In a robot's elbow, a servo motor drives a reducer through a gear on its shaft. This part joins the two and closes the grease space between them.

- Datum: the reducer's flange face. Flange 192 mm, twelve M10 screws on a 174 mm circle with 16 mm heads; they pass through this part.
- The reducer's 156 mm spigot stands 8 mm proud and carries an O-ring.
- Motor face: 57 mm from the datum. Frame 130 mm square, spigot 110 × 6 mm with an O-ring, four M8 screws on a 145 mm circle.
- A 38 × 55 × 8 mm lip seal runs on the gear's hub.
- The first 29 mm lie in a drum of 197 mm bore.
- A grease gun's coupler, 15 mm across, must reach an M6 nipple.
- Joint torque 2,400 N m at peak. 200 a year.

Every fit here is round and on one axis, so the plate is turned from C45. Then its pad is milled square and the holes are drilled.

The disc is 192 mm across and 18 mm thick. At peak each case screw carries 2,400/(0.087·12) = 2.3 kN sideways, to be held by clamping. Above the disc stands a 132 mm square pad, just larger than the motor. The nearest screw heads clear it by 1.3 mm; a round pad that held the motor's corners would cover them.

A 156 mm recess, 11 mm deep, takes the spigot and leaves 3 mm for grease. The seal goes in from that side, through a 60 mm bore, against a shoulder, with its lip toward the grease. The mouths that O-rings enter have 30° leads. The motor's threads are blind.

The nipple sits on a 149 mm circle, 7° beside a screw. The coupler passes there with about 0.4 mm to pad and head.

CAD program (CadQuery, mm):

```python
"""Elbow motor plate."""

import math
import cadquery as cq

LEAD_IN = 0.5
TAP_DRILL = {3: 2.5, 4: 3.3, 5: 4.2, 6: 5, 8: 6.8, 10: 8.5, 12: 10.2}
CLEAR = {3: 3.4, 4: 4.5, 5: 5.5, 6: 6.6, 8: 9, 10: 11, 12: 13.5, 16: 18}
DRILL_POINT = 140
RING_LEAD = (0.9, 0.9 / math.tan(math.radians(30)))  # the mouth of a bore that an O-ring enters: width, depth

# the motor
MOTOR_PILOT, MOTOR_PCD, MOTOR_SCREW = 110, 145, 8

# the reducer
FLANGE, PILOT = 192, 156
CASE_PCD, CASE_SCREW, CASE_SCREWS = 174, 10, 12

# the plate
PAD_SQUARE, PAD_CORNERS, INPUT_SEAL = 132, 176, (38, 55, 8)
DISC, HIGH = 18, 57
ROOM = 3  # between the reducer's case and the floor of its recess
RECESS = 82 - 74 + ROOM
GREASE_PCD, GREASE_ANGLE, GREASE_TAP = 149, 83, 6  # a grease gun's coupler passes between the pad and the screws' heads
TAP_DEPTH, DRILLED_DEPTH = 15, 20  # A blind tapped hole is drilled deeper than it is finished.


def skin(steps, inside=False, rings=()):
    """The half section (radius, z) along a row of turned steps, with every outer corner chamfered."""
    points, z, way = [], 0, -1 if inside else 1
    for k, (d, length) in enumerate(steps):
        breaks = [not 0 <= j < len(steps) or way * (d - steps[j][0]) > 2 * LEAD_IN for j in (k - 1, k + 1)]
        r, end, (wide, deep) = d / 2, z + length, RING_LEAD if d in rings else (LEAD_IN, LEAD_IN)
        points += [(r - way * wide, z), (r, z + deep)] if breaks[0] else [(r, z)]
        points += [(r, end - deep), (r - way * wide, end)] if breaks[1] else [(r, end)]
        z = end
    return points


# The seal goes in from the reducer's side, lip toward the grease, against a shoulder.
seat = [(INPUT_SEAL[1], INPUT_SEAL[2] + 1), (44, 3), (MOTOR_PILOT, 7)]
outside = [(FLANGE, DISC), (PAD_CORNERS, HIGH - DISC)]
inside = [(PILOT, RECESS), (60, HIGH - RECESS - sum(length for _, length in seat)), *seat]

plate = (
    cq.Workplane("XZ")
    .polyline(skin(outside) + skin(inside, True, (PILOT, MOTOR_PILOT))[::-1])
    .close()
    .revolve(360, (0, 0), (0, 1))
)

# the square pad under the motor
around_pad = (
    cq.Workplane("XY", origin=(0, 0, DISC))
    .circle(FLANGE / 2)
    .rect(PAD_SQUARE, PAD_SQUARE)
    .extrude(HIGH)
)
plate = plate.cut(around_pad)

# the reducer's case screws
holes = (
    cq.Workplane("XY")
    .polarArray(CASE_PCD / 2, 0, 360, CASE_SCREWS)
    .circle(CLEAR[CASE_SCREW] / 2)
    .extrude(DISC)
)
plate = plate.cut(holes)

# the motor's screw holes, which stay blind over the grease
core = TAP_DRILL[MOTOR_SCREW] / 2
tap = (
    cq.Workplane("XZ")
    .polyline([
        (0, 0),
        (MOTOR_SCREW / 2, 0),
        (MOTOR_SCREW / 2, -TAP_DEPTH),
        (core, -TAP_DEPTH),
        (core, -DRILLED_DEPTH),
        (0, -DRILLED_DEPTH - core / math.tan(math.radians(DRILL_POINT / 2))),
    ])
    .close()
    .revolve(360, (0, 0), (0, 1))
    .translate((MOTOR_PCD / 2, 0, HIGH))
)
for angle in (45, 135, 225, 315):
    plate = plate.cut(tap.rotate((0, 0, 0), (0, 0, 1), angle))

# the grease hole, into the recess
grease = (
    cq.Workplane("XY", origin=(0, 0, RECESS))
    .center(
        GREASE_PCD / 2 * math.cos(math.radians(GREASE_ANGLE)),
        GREASE_PCD / 2 * math.sin(math.radians(GREASE_ANGLE)),
    )
    .circle(GREASE_TAP / 2)
    .extrude(DISC - RECESS)
)
result = plate.cut(grease)
```
